A wing's joining tube ends partway along the span, and there its tip pries on the wing with about 680 N, vertically, at 4 g. A 2 mm rib stands at that spot. Design a reinforcement beside it that brings the force into the spar.

Measured aft from the leading edge (y) and up from the flat underside (z), in mm:
- the tube's sleeve is 37 across, centred on (146, 35);
- the spar's web has its front face at y = 170;
- the spar's caps, 20 wide and 6 thick, are centred on y = 171, against the upper and lower skin;
- inside the skins, the height runs from z = 0.75 up to 65 at y = 116 and 71 at y = 161.

Along the span there is free space inboard of the rib. Two per aircraft, so ten a year.

680 N has to get from a round sleeve into an upright web only a few millimetres behind it. The bond on the web's face is what counts. It is 58 mm high between the caps, so 2 mm of wood would load the glue with 5.9 MPa. At 6 mm it falls to 2 MPa, and the sleeve's pressure on the wood is 3.1 MPa. The force also acts 24 mm ahead of the web, and this twist of 16 N m would pull at the ends of the web's bond with another 4.9 MPa. So I glue the doubler flat to the rib as well: over that face the twist makes only about 0.4 MPa at the corners, and the rib passes it on to the skins.

I cut it by laser from the same kind of birch plywood as the rib. I sand the char off the rear edge and the hole, glue the part in bare, and varnish it only then, since glue on char or varnish would not hold the load. It fills the full height of the wing but only runs from y = 116 to the web. That leaves 11 mm of wood ahead of the sleeve's hole and more than 15 mm above and below it. Further forward it would be dead weight.

Notches at the rear corners fit round the caps, so part of the force also presses straight on them. The hole is 37.3 mm, with 0.15 mm for glue all round.

The part in OpenSCAD (millimetres):

```openscad
// Rib doubler. Takes the load from the joiner's end to the spar.
//
// Here x runs aft from the leading edge and y up from the flat underside (the brief's y and z); the thickness lies along z, the span.

$fn = 96;

PLY = 6;
RIB_T = 2;
SKIN = 0.6;
GLUE = 0.15;  // bond line
SLOT_PLAY = 0.2;
CHORD = 540;
FLAT_FROM = 64;
WING_ARCS = [[300, 8.5], [50, 14], [11, 113], [60, 14], [200, 18], [650, 16.5], [1400, 4]];  // radius, angle
ARC_LAND = 1;  // flat between two rolled arcs
TOP_ARC = 5;  // the arc over the joiner and the spar
SPAR_Y = 171;
CAP_W = 20;
CAP_T = 6;
JOINER_AT = [146, 35];
JOINER_D = 35;
SLEEVE_OVER = 2;
DOUBLER_FROM = 116;

function heading_of(degrees) = [cos(degrees), sin(degrees)];

// Heading at the start of an arc, from the underside round the nose to the back.
function arc_heading(i) = i == 0 ? 180 : arc_heading(i - 1) - WING_ARCS[i - 1][1];

function arc_centre(i) =
    i == 0 ? [FLAT_FROM, WING_ARCS[0][0]]
    : arc_centre(i - 1)
        + heading_of(arc_heading(i) + 90) * (WING_ARCS[i - 1][0] - WING_ARCS[i][0])
        + heading_of(arc_heading(i)) * ARC_LAND;

TOP_R = WING_ARCS[TOP_ARC][0];
TOP_CENTRE = arc_centre(TOP_ARC);

// Height of the wing's upper surface above its flat underside, within the top arc.
function wing_height(y) = TOP_CENTRE[1] + sqrt(pow(TOP_R, 2) - pow(y - TOP_CENTRE[0], 2));

RIB_INSET = SKIN + GLUE;
CAP_TOP = min([for (way = [-1, 1]) wing_height(SPAR_Y + way * CAP_W / 2)]) - RIB_INSET;
WEB_BOTTOM = RIB_INSET + CAP_T;

// The rib's outline between the doubler's front and the spar's web.
module doubler_blank() {
    intersection() {
        translate(TOP_CENTRE)
            circle(r = TOP_R - RIB_INSET, $fn = 1440);
        translate([DOUBLER_FROM, RIB_INSET])
            square([SPAR_Y - (RIB_T + SLOT_PLAY) / 2 - DOUBLER_FROM, CHORD]);
    }
}

linear_extrude(height = PLY)
    difference() {
        doubler_blank();

        // notches for the spar's caps
        for (y = [WEB_BOTTOM - CAP_T, CAP_TOP])
            translate([SPAR_Y, y])
                square([CAP_W + SLOT_PLAY, 2 * CAP_T], center = true);

        // hole for the sleeve
        translate(JOINER_AT)
            circle(r = (JOINER_D + SLEEVE_OVER) / 2 + GLUE);
    }
```
